- Closes the hatch on top of a vacuum pump's oil case and carries the oil filler and the exhaust outlet.
- Datum: the hatch's centre. The hatch is 20 mm across the pump and 36 mm along it, in a flat pad 48 mm long and about 45 mm wide at its narrower rear end. A 0.45 mm gasket lies between.
- The pad has four M5 threads, 16 mm to each side and 15 mm to front and rear.
- Filler plug: M10 × 1, 11 mm forward, on a 16 mm washer. Users open it at every oil change.
- Hose barb: M12 × 1, 11 mm to the rear, on a 15.5 mm washer. Both threads start 1.1 mm below the plate's upper face.
- An oil baffle hangs underneath on two M3 screws, 4 mm to each side and 1.5 mm forward. They enter the plate by 3 mm.
- Inside: oil mist, water vapour and up to 0.1 bar over the room.
- Yearly need: 1,000.

The pressure load is small: 0.01 N/mm² × 20 × 36 mm = 7 N. Threads and sealing set the sizes.

The plate is 6 mm S235, laser cut to a plain outline, then drilled, tapped and blackened. A flat part like this needs no die at 1,000 a year. Steel threads also stand repeated opening of the filler better than aluminium ones.

As both fittings' threads start 1.1 mm down, 6 mm of plate leaves 4.9 mm for them, nearly five turns at 1 mm pitch. A 3 mm plate would leave under two.

The outline is 44 × 44 mm with 3 mm corners. The 5.5 mm screw holes then have 3.25 mm of gasket land on the hatch side and the same on the outside.

The baffle's M3 holes are tapped from below and stop at 3.8 mm. That takes the screws and leaves 2.2 mm of solid plate, so no oil or gas can escape along their threads.

The part in FreeCAD (millimetres):

```python
"""Top plate."""

import FreeCAD as App
import Part
from FreeCAD import Vector


def corners(width, height):
    return [(i * width / 2, j * height / 2) for i, j in ((1, 1), (-1, 1), (-1, -1), (1, -1))]


CLEAR = {3: 3.4, 4: 4.5, 5: 5.5, 8: 9}
PORT_D = 10
TOP_W = 44
TOP_L = 44
TOP_T = 6
TOP_SCREWS = corners(32, 30)
FILLER_Y, BARB_Y = -11, 11  # from the middle of the top plate
BAFFLE_SCREWS, BAFFLE_THREAD = [(-4, -1.5), (4, -1.5)], 3.8
BARB_THREAD = 12


def holes(places, d, z, depth):
    """Cylinders that go down from z, to be cut away."""
    return [Part.makeCylinder(d / 2, depth, Vector(x, y, z - depth)) for x, y in places]


plate = Part.makeBox(TOP_W, TOP_L, TOP_T, Vector(-TOP_W / 2, -TOP_L / 2, 0))
plate = plate.makeFillet(3, [e for e in plate.Edges if e.BoundBox.ZLength > TOP_T / 2])
plate = plate.cut(
    holes(TOP_SCREWS, CLEAR[5], TOP_T, TOP_T)
    + holes([(0, FILLER_Y)], PORT_D, TOP_T, TOP_T)
    + holes([(0, BARB_Y)], BARB_THREAD, TOP_T, TOP_T)
    + holes(BAFFLE_SCREWS, 3, BAFFLE_THREAD, BAFFLE_THREAD)
)

result = plate
Part.show(result)
```
